Before a survey, technicians set an underwater vehicle's buoyancy and level by adding or removing small masses through hatches 110 mm wide. The masses sit on four M8 rods with lock nuts 9 mm high. Two rods at the stern stand 155 mm out of their seat, and two at the bow 195 mm, parallel and 76 mm apart. At the stern, other parts begin 40 mm from each rod's axis. A full vehicle set must weigh at least 12 kg in sea water, in steps of about 0.5 kg, with room left for more. The masses stay wet for months. With 24 on each vehicle, the yearly need is 96.

The step and the rod spacing decide the size. A disc of 70 mm diameter leaves 6 mm between the two bow stacks and 5 mm to the parts at the stern. At 20 mm thick it weighs 0.6 kg dry and 0.52 kg in sea water, so 24 make 12.5 kg.

A stern rod has room for seven discs and its nut (140 + 9 mm), a bow rod for nine (180 + 9 mm). That is 32 places, eight more than the set needs.

Stainless 316 is dense enough to keep the stacks short, needs no paint that would chip when discs are swapped, and comes as bright bar. Each disc is drilled 9 mm and parted off, so the bar's own surface serves as the rim. Both rims have a 1 mm chamfer for wet hands. All discs are alike, so trimming is a matter of counting.

The model, in build123d:

```python
"""Trim weight."""

import math
from typing import NamedTuple
from build123d import *

CLEARANCE = {2.5: 2.7, 3: 3.4, 4: 4.5, 5: 5.5, 6: 6.6, 8: 9, 12: 13.5, 16: 17.5}  # ISO 273
DRILL_POINT = 118


class Arc(NamedTuple):
    """A corner of a section that is reached along an arc; a positive radius turns left."""

    r: float
    z: float
    radius: float


TRIM_D = 70
TRIM_T = 20
TRIM_WEIGHT = [(CLEARANCE[8] / 2, 0), (TRIM_D / 2, 0, 1), (TRIM_D / 2, TRIM_T, 1), (CLEARANCE[8] / 2, TRIM_T)]


def chamfered(section):
    """A section's corners as (r, z, radius of the arc that reaches it), with its chamfers cut."""
    out = []
    for before, corner, after in zip(section[-1:] + section[:-1], section, section[1:] + section[:1]):
        if isinstance(corner, Arc):
            out.append(tuple(corner))
        elif len(corner) == 2:
            out.append((*corner, 0))
        else:
            for other in (before, after):
                share = corner[2] / math.dist(corner[:2], other[:2])
                out.append((corner[0] + (other[0] - corner[0]) * share, corner[1] + (other[1] - corner[1]) * share, 0))
    return out


def section_sketch(section, grooves=()):
    points = chamfered(section)
    with BuildSketch(Plane.XZ) as sketch:
        with BuildLine():
            for start, end in zip(points[-1:] + points[:-1], points):
                if end[2]:
                    RadiusArc(start[:2], end[:2], -end[2])
                else:
                    Line(start[:2], end[:2])
        make_face()
        for groove in grooves:
            with Locations(((groove.root + groove.mouth) / 2, (groove.z0 + groove.z1) / 2)):
                Rectangle(abs(groove.mouth - groove.root), groove.z1 - groove.z0, mode=Mode.SUBTRACT)
    return sketch.sketch


def turn(section, grooves=(), mode=Mode.ADD):
    """Revolves a section about Z in the part being built."""
    revolve(section_sketch(section, grooves), Axis.Z, mode=mode)


def drill(patterns):
    """Cuts patterns of holes in the part being built. Threads are plain, at their major diameter."""
    for holes in patterns:
        r = holes.d / 2
        if holes.sink:
            mouth = [(holes.sink / 2 + 2, 2), (r, r - holes.sink / 2)]
        elif holes.seat:
            mouth = [(holes.seat[0] / 2, 1), (holes.seat[0] / 2, -holes.seat[1]), (r, -holes.seat[1])]
        elif holes.tap:
            mouth = [(holes.tap / 2, 2), (holes.tap / 2, -holes.thread), *[(r, -holes.thread)] * holes.blind]
        else:
            mouth = [(r, 0.4)]
        point = (holes.blind and not holes.flat) * r / math.tan(math.radians(DRILL_POINT / 2))
        bottom = [(r, -holes.depth)] * (holes.blind or not holes.tap) + [(0, -holes.depth - point)]
        with BuildPart() as cutter:
            turn([(0, mouth[0][1]), *mouth, *bottom])
        add([place * cutter.part.solid() for place in holes.places], mode=Mode.SUBTRACT)


section = TRIM_WEIGHT
grooves = ()
holes = ()

with BuildPart() as piece:
    turn(section, grooves)
    drill(holes)

result = piece.part
```
